Each leg of a quadcopter unscrews by hand for transport. This part joins the leg to its socket and also holds the radio antenna that hangs inside it.

Datum: the shoulder of the socket above, with everything hanging down from it.

- Socket: M22 x 1 internal thread, 9 mm deep, with a 26 mm shoulder.
- Leg: moulded tube, 26 mm outside and 23.4 mm bore at its top, 18 mm below the shoulder. The bore narrows by 0.4 mm over the first 20 mm.
- Antenna: plug of 16.9 mm, from 6 mm above the shoulder to 2 mm below it; a rod of 7 mm hangs from it.
- Load: 100 N sideways at the foot, 274 mm below the shoulder.
- Must not shake loose in flight.
- 1,200 a year.

Everything here is round and shares one axis, so I turn it from 6061-T6 in one piece.

Above the shoulder stand 6 mm of M22 x 1 thread and a 2 mm relief, so the 26 mm faces meet squarely and take the bending. A nylon patch on the thread stops it from working loose. Below, a plain band of 26 mm continues the leg's outline for 18 mm.

A spigot of 22.9 mm goes 20 mm into the leg. The glue gap is 0.24 mm at the mouth and closes to almost nothing at the end, which centres the leg.

The spigot is bored to 21.4 mm to save weight, and it is the weakest section: 100 N x 256 mm over 284 mm³ gives 90 N/mm², a third of the alloy's yield. The antenna's plug is bonded into a 17 mm seat. Thread and bond faces stay free of anodising.

CAD program (CadQuery, mm):

```python
"""Leg collar. A nylon patch on the thread keeps it from shaking loose. The socket's shoulder lies at z = -32, and the leg hangs toward -z"""

import cadquery as cq

LEG_D = 26
LEG_WALL = 1.3
LEG_JOINT = -32
LEG_TOP = -50
LEG_THREAD = 22
ANTENNA_SEAT = 17

thread, seat, lap = LEG_THREAD / 2, ANTENNA_SEAT / 2, LEG_D / 2 - LEG_WALL - 0.24
collar = (
    cq.Workplane("XZ")
    .moveTo(seat, LEG_JOINT + 8)
    .lineTo(thread - 0.7, LEG_JOINT + 8)
    .lineTo(thread, LEG_JOINT + 8 - 0.7)
    .lineTo(thread, LEG_JOINT + 2)
    .lineTo(thread - 0.8, LEG_JOINT + 2)
    .lineTo(thread - 0.8, LEG_JOINT)
    .lineTo(LEG_D / 2 - 0.4, LEG_JOINT)
    .lineTo(LEG_D / 2, LEG_JOINT - 0.4)
    .lineTo(LEG_D / 2, LEG_TOP + 0.4)
    .lineTo(LEG_D / 2 - 0.4, LEG_TOP)
    .lineTo(lap, LEG_TOP)
    .lineTo(lap, LEG_TOP - 20 + 0.5)
    .lineTo(lap - 0.5, LEG_TOP - 20)
    .lineTo(10.7, LEG_TOP - 20)
    .lineTo(10.7, LEG_JOINT - 2)
    .lineTo(seat, LEG_JOINT - 2)
    .close()
    .revolve(360, (0, 0), (0, 1))
)

result = collar
```
